This part lets a toy's leg swing about an upright axis and lift about a level one. Datum: the point where the two axes cross; x outward, y up.
- Above: a fixed boss face at y 24.4 with a 4.2 mm hole, which is open at its upper end, y 27.7. A plate turns over it, from y 28 up. Below: a plate face at y -23.4 with a 4.2 mm hole, 4.2 mm deep. Both mouths open to 5.4 mm.
- Six legs enter the upper holes together from below, and must find their own way in.
- The thigh is 22.6 mm wide and reaches 21.5 mm above and 17.5 mm below the axis. It moves from about 4° below level to 15° above. Round steel pins, 4 mm across, stand out of its sides, from 11.3 to 14.15 mm off the middle. They are pressed in from outside, through this part, once it is over the thigh.
- A 3.6 mm wide driving arm passes through the middle and moves 5 mm every way.
- Posts 6.8 mm across stand at x 1.3, 18.65 mm to each side. Swing is ±9°.
- Load: 19 N on the pins. No regular greasing.
- 300,000 a year.

Both axes turn in this part without regular grease, which points to acetal. It is moulded with one slide.

The shape is an open frame, 27.1 mm wide and 47 mm high, so that the thigh and the driving arm can pass right through. Its 2 mm cheeks leave 0.25 mm on each side of the thigh and stay inside the posts. Each has a 4.2 mm hole for a 4 mm pin. The hole's lead-in and the draft leave 1.65 mm of the cheek to bear on, and half of 19 N on 4 × 1.65 mm is only 1.4 MPa.

The upright pegs are 4 mm across, on 6.6 mm shoulders that run with 0.2 mm of room at each end. Each peg ends in a 1 mm cone that narrows to 2 mm. With the hole's wide mouth, it finds its way from 1.7 mm off centre, which matters when six legs go in at once.

CAD program (CadQuery, mm):

```python
"""Hip B. What is marked A belongs to a sister part, which isn't drawn here."""

import cadquery as cq

WALL = 1.8
FINE_DRAFT = 0.6  # ribs, bores and long cores
PLAY = 0.2
LEAD_IN = 0.3
THIGH_HALF = 11.3
HIP_PIN_HEAD_D = 4
HIP_TOP, HIP_BOTTOM, HIP_CHEEK, HIP_GAP = 24, -23, 2, 0.25
HIP_BACK, HIP_FRONT = -4.3, 8
PEG_D = 4
PEG_SHOULDER_D = 6.6
PEG_POINT = 1
PEG_TOP, PEG_BOTTOM = 27.6, -27.6


def hip_window(inside):
    """The opening between the cheeks, which widens toward the front."""
    return (
        cq.Workplane("YZ", origin=(HIP_BACK, (HIP_TOP + HIP_BOTTOM) / 2, 0))
        .placeSketch(
            cq.Sketch()
            .rect(HIP_TOP - HIP_BOTTOM - 2 * WALL, 2 * inside)
            .vertices()
            .fillet(0.8)
        )
        .extrude(25, taper=-FINE_DRAFT)
    )


def peg(frame, way, end):
    """A pointed peg with its shoulder, on the upright axis."""
    shoulder = (
        cq.Workplane("XZ", origin=(0, frame - way, 0))
        .circle(PEG_SHOULDER_D / 2)
        .extrude(-way * (1 + PLAY))
    )
    pin = (
        cq.Workplane("XZ", origin=(0, frame, 0))
        .circle(PEG_D / 2)
        .extrude(frame - end)
        .faces(">Y" if way > 0 else "<Y")
        .chamfer(PEG_POINT)
    )
    return shoulder.union(pin)


def hip():
    half = THIGH_HALF + HIP_GAP + HIP_CHEEK
    part = (
        cq.Workplane("XY", origin=((HIP_BACK + HIP_FRONT) / 2, (HIP_TOP + HIP_BOTTOM) / 2, 0))
        .rect(HIP_FRONT - HIP_BACK, HIP_TOP - HIP_BOTTOM)
        .extrude(half, taper=FINE_DRAFT)
        .mirror("XY", union=True)
        .cut(hip_window(half - HIP_CHEEK))
    )
    for frame, way, end in ((HIP_TOP, 1, PEG_TOP), (HIP_BOTTOM, -1, PEG_BOTTOM)):
        part = part.union(peg(frame, way, end))
    bore_d = HIP_PIN_HEAD_D + PLAY
    for side in (">Z", "<Z"):
        part = (
            part.faces(side)
            .workplane(origin=(0, 0, 0))
            .cskHole(bore_d, bore_d + 2 * LEAD_IN, 90, depth=half)
        )
    return part


result = hip()
```
